A pallet truck's steered drive hangs from a machined plate, and that plate needs something in the welded frame to press up against. That is your part.

Datum: middle plane x 0, front datum y 0, floor z 0. Two frame cheeks, 12 mm thick, have inner faces at x ±189; each can have a slot between y 105 and 165. A cross wall has its front face at y 342. The machined plate reaches x ±184 and y 50 to 337, with its top at z 387 and 2 mm shims above it. Six M10 screws come up through it at (±171, 75), (±171, 200) and (±15, 324), and two 8 mm dowels at (±70, 328).

A gearbox on the plate, its upright corners rounded to a 10 mm radius, fills x 38 to 158 back to y 316, and must go in from the front. The wheel pushes up with 6.5 kN. We build 300 trucks a year, and the frame can't be milled after welding.

The wheel pushes the plate upward, so this part works as a ceiling and its screws mainly locate. Since the frame isn't milled after welding, the shims take up its errors and a plain laser-cut plate will do: 10 mm S355, welded to both cheeks and the cross wall.

Its shape is a U, open to the front, so that the gearbox can slide in. The side strips run from x 161 to 189 and the rear strip from y 319 to 342, which leaves the gearbox 3 mm. A tab in the middle reaches forward to y 308 and gives the two rear threads more metal.

A 60 mm tenon on each side enters the cheek's slot and sets the height before welding. The M10 threads have nearly seven turns. Even if the middle pair took all 6.5 kN, 6.5 kN × 18 mm over the tab's 60 mm width gives 117 MPa, a third of the yield. The dowel holes are reamed for a press fit.

CAD program (CadQuery, mm):

```python
"""Shelf. x and y are the truck's; z 0 is the shelf's underside, 389 above the floor."""

import cadquery as cq

SIDES = (1, -1)  # right, left
TENON = 0.5
CHEEK_X = 189
CHEEK_T = 12
BAY = CHEEK_X + CHEEK_T
MAIN_FRONT = 50
SHELF_T = 10
SHELF_X = 161
SHELF_Y = 319
SHELF_TAB = (30, 308)
SHELF_SCREWS, SHELF_DOWELS = [(s * x, y) for x, y in ((171, 75), (171, 200), (15, 324)) for s in SIDES], [(s * 70, 328) for s in SIDES]
BULKHEAD_Y = 342
SHELF_TENON = (105, 165)


def outline(*corners):
    """Draws a closed outline through corners (u, v) or (u, v, radius)."""
    points = [c[:2] for c in corners]
    shape = cq.Sketch().polygon([*points, points[0]])
    for u, v, radius in (c for c in corners if len(c) > 2):
        shape = shape.vertices(cq.selectors.NearestToPointSelector((u, v, 0))).fillet(radius).reset()
    return shape


def mirrored(*corners):
    """The corners of a right half, followed by those of the left half."""
    return (*corners, *((-c[0], *c[1:]) for c in reversed(corners)))


def tenon(u0, v0, u1, v1):
    """Makes a tenon that locates a plate for welding."""
    return (
        cq.Workplane("XY")
        .center((u0 + u1) / 2, (v0 + v1) / 2)
        .rect(abs(u1 - u0), abs(v1 - v0))
        .extrude(SHELF_T)
    )


tab_x, tab_y = SHELF_TAB
shelf = cq.Workplane("XY").placeSketch(
    outline(*mirrored((tab_x, tab_y, 5), (tab_x, SHELF_Y, 5), (SHELF_X, SHELF_Y, 12), (SHELF_X, MAIN_FRONT, 5), (CHEEK_X, MAIN_FRONT), (CHEEK_X, BULKHEAD_Y)))
).extrude(SHELF_T)
for s in SIDES:
    shelf = shelf.union(tenon(s * CHEEK_X, SHELF_TENON[0], s * (BAY - TENON), SHELF_TENON[1]))
shelf = shelf.cut(cq.Workplane("XY").pushPoints(SHELF_SCREWS).circle(10 / 2).extrude(SHELF_T))
shelf = shelf.cut(cq.Workplane("XY").pushPoints(SHELF_DOWELS).circle(8 / 2).extrude(SHELF_T))

result = shelf
```
